A strap runs round the left side of the ribs, from the webbing on the front of a shoulder harness to a bar on the back frame, and keeps the frame from swinging away. Start at the middle of that 25 mm webbing. The path is 30 mm straight, 60° round a 90 mm radius, 56 mm straight, 41° round a 70 mm radius and 42 mm straight to the bar. On both curves it winds at a 20° slope. The bar is 7 mm thick and takes webbing 25 mm wide. The pull is about 135 N. Each harness has two on this side, one above the other, so 200 are needed a year.

A tape that winds at a constant slope lies flat as a straight strip, so plain webbing will do and no shaped panel is needed. It is laser-cut to length, which also seals the ends. At 25 × 1.2 mm it sees 135 N / 30 mm² = 4.5 MPa.

The front end runs 12.5 mm past the middle of the harness webbing. The two tapes then overlap for about 25 mm each way, which is room for a box stitch. At the rear the strap turns round the bar with a 3.8 mm inner radius, 0.3 mm clear of it, and lies back on itself for 28 mm of stitching. With the path, the loop and both ends, the cut length is about 352 mm.

The part in CadQuery (millimetres):

```python
"""Left side strap."""

import math
import cadquery as cq

EYE_BAR = 7
WEB_W = 25
WEB_T = 1.2
LAP_GAP = 0.1
SIDE_SLOPE = 20
SIDE_MOVES = [("run", 30), ("bend", -60, 90, -SIDE_SLOPE), ("run", 56), ("bend", -41, 70, -SIDE_SLOPE), ("run", 42)]


def sin(angle):
    return math.sin(math.radians(angle))


def cos(angle):
    return math.cos(math.radians(angle))


def pivot(angle, radius, skew=0):
    """A point on the axis of a bend, and the axis direction."""
    way = math.copysign(1, angle)
    height = radius + WEB_T if angle > 0 else -radius
    return cq.Vector(0, 0, height), cq.Vector(way * sin(skew), -way * cos(skew), 0)


def along(move):
    """Where a band has got to after this move."""
    if move[0] == "run":
        return cq.Location((move[1], 0, 0))
    angle, radius, skew = (*move[1:], 0)[:3]
    position, direction = pivot(angle, radius, skew)
    climb = math.radians(angle) * (radius + WEB_T / 2) * sin(skew) / cos(skew)
    return cq.Location(position + direction * climb, direction, abs(angle)) * cq.Location(position * -1)


def section(place):
    plane = cq.Plane(place * cq.Plane.named("YZ").location)
    return cq.Workplane(plane).moveTo(0, WEB_T / 2).rect(WEB_W, WEB_T)


def make_band(moves, place):
    strip = cq.Workplane()
    for move in moves:
        if move[0] == "run":
            piece = section(place).extrude(move[1])
        elif len(move) < 4:
            position, direction = pivot(*move[1:])
            piece = section(place).revolve(abs(move[1]), (0, position.z), (direction.y, position.z))
        else:
            wires = [
                section(place * along((move[0], move[1] * share, *move[2:]))).val()
                for share in (0, 0.25, 0.5, 0.75, 1)
            ]
            piece = cq.Workplane(obj=cq.Solid.makeLoft(wires))
        strip = strip.union(piece)
        place = place * along(move)
    return strip


def fold_flat(bar_r, lap, gap=LAP_GAP, slope=35, ease=2):
    """Round a bar and back onto the straight band."""
    drop = bar_r * (1 + cos(slope)) - gap - (ease + WEB_T) * (1 - cos(slope))
    return [("bend", 180 + slope, bar_r), ("run", drop / sin(slope)), ("bend", -slope, ease), ("run", lap)]


def make_right_side_strap():
    moves = [("run", WEB_W / 2)] + SIDE_MOVES + fold_flat(EYE_BAR / 2 + 0.3, 28)
    return make_band(moves, cq.Location((-WEB_W / 2, 0, 0)))


result = make_right_side_strap().mirror("XZ")
```
